Please take on the upright of our welding table: 1200 a year, for shops full of sparks and knocks, where it must not rust. Heights run from its lower end.

It is welded between a 60 mm square plate below and a 94 mm square plate above, whose facing sides are 703 mm apart. An M12 stem can rise up to 84 mm inside it on its axis. On one side, a brace ends in a plate 100 mm high and 50 mm wide, centred at 193 mm, with M8 screws at 155.5 and 230.5 mm that reach 17.4 mm past the upright's face. Shelf brackets and hooks need 12 mm holes at 50 mm pitch on all sides.

It carries 2.4 kN downward and, at its upper end, an estimated bending moment of 320 Nm.

The stem inside and the hooks in the walls call for a hollow section. I choose S355 tube, 50 mm square to match the brace's plate, with a 2 mm wall, sawn square to 703 mm. If the full moment acted at a row of holes, the stress would be about 80 N/mm², so the thin wall is enough.

Twelve holes of 12 mm run from 68 to 618 mm on three faces. On the braced face, the two that would lie under the brace's plate are left out, which leaves ten. One hole size and an even pitch let a jig drill through both walls at once, except at those two.

M8 would get fewer than two turns in a 2 mm wall, so the brace's screws go into rivet nuts. Their 11 mm seats are slightly countersunk, and the nuts sit flush beneath the plate. They are set after powder coating, which keeps rust off.

CAD program (CadQuery, mm):

```python
"""Leg. Lies along X from its lower end; the brace bolts to the face toward +Y."""

import cadquery as cq

TOP_T = 10
HEIGHT, TRAVEL = 840, 30  # the feet give 810 to 870
RAIL_H = 50
MOUNT_T = 12
TUBE, TUBE_R = 50, 4
TUBE_WALL = 2
LEG_HOLE, LEG_HOLES, LEG_PITCH, FIRST_HOLE = 12, 12, 50, 68
BRACE_UP = 193  # from the leg's lower end to the brace's middle
BASE_T = 10
HEAD_T = 8  # a leg screw goes 10 into its mount and ends 2 under the rail
END_PLATE = 100
END_PITCH = 75
FOOT_H = 11
JAM_H = 6
RIVET_NUT = {6: (9, 10, 13), 8: (11, 12, 14)}  # hole, flush head, length as set
TOP_Z = HEIGHT - TOP_T
MOUNT_Z = TOP_Z - RAIL_H - MOUNT_T
HEAD_Z = MOUNT_Z - HEAD_T
BASE_Z = FOOT_H + JAM_H + TRAVEL
LEG_Z = BASE_Z + BASE_T
LEG_L = HEAD_Z - LEG_Z


def row(count, pitch):
    """Evenly spaced places about zero."""
    return [(k - (count - 1) / 2) * pitch for k in range(count)]


END_HOLES = row(2, END_PITCH)
LEG_ROW = [FIRST_HOLE + k * LEG_PITCH for k in range(LEG_HOLES)]
BRACE_SIDE_ROW = [z for z in LEG_ROW if abs(z - BRACE_UP) > END_PLATE / 2]


def tube(length, width, height, wall, radius):
    """Hollow section along X, about its middle."""
    bore = (
        cq.Workplane("XY")
        .box(length, width - 2 * wall, height - 2 * wall)
        .edges("|X")
        .fillet(radius - wall)
    )
    return cq.Workplane("XY").box(length, width, height).edges("|X").fillet(radius).cut(bore)


hole, head, _ = RIVET_NUT[8]
top = cq.Workplane("XY", origin=(0, 0, TUBE / 2))
back = cq.Workplane("XZ", origin=(0, -TUBE / 2, 0))
brace_side = cq.Workplane("ZX", origin=(0, TUBE / 2, 0))  # local y runs along the leg

result = (
    tube(LEG_L, TUBE, TUBE, TUBE_WALL, TUBE_R)
    .translate((LEG_L / 2, 0, 0))
    .copyWorkplane(top)
    .pushPoints([(x, 0) for x in LEG_ROW])
    .hole(LEG_HOLE)
    .copyWorkplane(back)
    .pushPoints([(x, 0) for x in LEG_ROW])
    .hole(LEG_HOLE, TUBE / 4)
    .copyWorkplane(brace_side)
    .pushPoints([(0, x) for x in BRACE_SIDE_ROW])
    .hole(LEG_HOLE, TUBE / 4)
    .copyWorkplane(brace_side)
    .pushPoints([(0, BRACE_UP + x) for x in END_HOLES])
    .cskHole(hole, head, 90, TUBE / 4)
)
```
